Two spray nozzles of a crop-spraying drone hang below its side rotors. Design the upright that carries one nozzle body and leads its hose down. Heights count down from the upright's top.

- The top sits in a socket with a 13.1 mm bore, 40 mm deep.
- The bought nozzle body clamps on a 13 mm round, over the last 18 mm, and stops at 160 mm. Its hose inlet is on the axis.
- A 6 mm hose arrives from the hub's side, sloping down at 25 degrees and aimed at the axis 49 mm down. It may be bent to a 16 mm radius, and runs on to the inlet without a joint.
- Nozzle, tips and caps weigh about 60 g. Knocks from crops are likely.
- Spray chemicals run down the outside.
- 600 a year.

The hose carries the liquid, so the upright needs only to be a stiff, hollow support. A 13 mm tube in 6061-T6 fits socket and nozzle clamp as it comes. It is sawn to 160 mm, slotted, drilled and anodised, with no tool to pay for.

The 2 mm wall leaves a 9 mm bore, enough for the 6 mm hose to pass to the nozzle. It also gives the clamp something firm to grip and takes knocks.

One slot, 15 mm long and 7 wide, is cut through the hub-side wall only, centred 48.5 mm down. Its length lets the hose start its 16 mm bend about 3 mm outside the wall and finish it inside. It starts 1 mm below the socket's mouth, so the full 40 mm in the socket remains whole for the adhesive. The opposite wall is uncut and keeps the tube stiff at the slot.

The slot also lets in spray that runs down the outside. Without a drain, up to 3.7 ml would stand between hose and wall, from the nozzle body up to the slot. A 3 mm hole through the hub-side wall, centred 140 mm down, lets it out just above the clamp. The 0.7 ml that stays below the hole has to be rinsed with clean water through the slot after spraying.

CAD program (CadQuery, mm):

```python
"""Drop rod. Its top lies at z = -30, and the hub is toward -x."""

import cadquery as cq

BASE_RIM = -8
LID_T = 2.2
GASKET_GAP = 0.8
LID_TOP = BASE_RIM - GASKET_GAP
LID_Z = LID_TOP - LID_T
ROD_D, ROD_WALL, ROD_END = 13, 2, -190  # the hose runs down inside it
ROD_SOCKET_L = 59
ROD_SEAT = 40
ROD_TOP = LID_Z - ROD_SOCKET_L + ROD_SEAT
ROD_SLOT = (15, 7)
ROD_SLOT_Z = -78.5
ROD_DRAIN_D, ROD_DRAIN_Z = 3, ROD_END + 20  # just above the nozzle's clamp


part = (
    cq.Workplane("XY", origin=(0, 0, ROD_END))
    .circle(ROD_D / 2)
    .circle(ROD_D / 2 - ROD_WALL)
    .extrude(ROD_TOP - ROD_END)
)
openings = (
    cq.Workplane("YZ", origin=(-ROD_D, 0, 0))
    .moveTo(0, ROD_SLOT_Z)
    .slot2D(*ROD_SLOT, angle=90)
    .moveTo(0, ROD_DRAIN_Z)
    .circle(ROD_DRAIN_D / 2)
    .extrude(ROD_D)
)

result = part.cut(openings)
```
